This door closes the service hatch of a sheet-steel tower on a substation roof. Live 10 kV bars hang inside, so it must lock, and it must keep rain out to IP23 at -45 to 40 °C.

Zero is the middle of the hatch, on the tower's front face. The opening is 680 wide and 950 high in 2 mm sheet. Round it runs a foam seal, 720 x 990 outside, 15 wide and 6 thick, to be squeezed to 4. Two 16 mm hinges, 100 long, have their axis 368 to the right and 8 in front, at heights of ±300. Two bought quarter-turn locks, 22 in diameter, grip 37 from the door's outer face to the back of the tower sheet; their tongues reach 48 from the lock's axis. The left edge carries a padlock lug. A flexible earth strap of 6 mm² from the tower is welded to the door's inside, 265 to the right of zero and level with it. A rain strip starts 565 above zero. The door opens 100° by hand. Build 60 a year.

I make the door a shallow pan, because its folded edges do three jobs: they stiffen the sheet, press on the seal and carry the hinges and the padlock lug.

The pan is 720 x 990 mm, the outside of the seal, so it laps the opening by 20 mm all round. The locks grip 37 mm, of which 2 mm is the tower's sheet, so the face stands 35 mm out. The edges are 31 mm deep and stop 4 mm from the tower, which squeezes the foam from 6 to 4 mm.

The two 22.4 mm lock holes lie 305 mm left of the middle. That is 35 mm inside the opening's edge, so a tongue of 48 mm gets 13 mm behind the sheet. They sit at the height of the hinges, ±300 mm, to draw the long free edge in at two places.

It is 2 mm DC01, laser-cut and folded; 60 a year pays for no press tool. Square reliefs at the ends of the bends would leave a notch of 6 x 6 mm at each corner, right on the line of the seal, and rain would get in there. So the blank is cut for the folded edges to meet at the corners. All four corners are welded shut and ground flush before painting, also on the rim that presses on the foam. Paint follows once hinges, lug, lock cases and earth strap are welded on.

CAD program (CadQuery, mm):

```python
"""Right tower door. z = 0 is the foot of the substation, 3555 below the middle of the hatch; y = 0 is the tower's front face."""

import cadquery as cq

SHEET = 2
PANEL_R = 4
HATCH_W = 720
HATCH_H = 990
HATCH_Z = 3555
HATCH_PROUD = 35
HATCH_PITCH = 600
HATCH_LOCK_X = -305
FAR = 6000


def pan(width, height, depth, r=PANEL_R):
    """A pan with its face at y = 0 and four flanges toward +y, which meet at the corners and are welded shut there. r is the inside radius."""
    outside = (
        cq.Workplane("XY")
        .box(width, depth, height, centered=(True, False, True))
        .faces("<Y")
        .edges()
        .fillet(r + SHEET)
    )
    inside = (
        cq.Workplane("XY", origin=(0, SHEET, 0))
        .box(width - 2 * SHEET, depth, height - 2 * SHEET, centered=(True, False, True))
        .faces("<Y")
        .edges()
        .fillet(r)
    )
    return outside.cut(inside)


HATCH_LOCKS = {"left": [HATCH_Z], "right": [HATCH_Z - HATCH_PITCH / 2, HATCH_Z + HATCH_PITCH / 2]}
hand = "right"

part = pan(HATCH_W, HATCH_H, HATCH_PROUD - 4).translate((0, -HATCH_PROUD, HATCH_Z))
holes = (
    cq.Workplane("XZ")
    .pushPoints([(HATCH_LOCK_X, z) for z in HATCH_LOCKS[hand]])
    .circle(22.4 / 2)
    .extrude(FAR, both=True)
)

result = part.cut(holes)
```
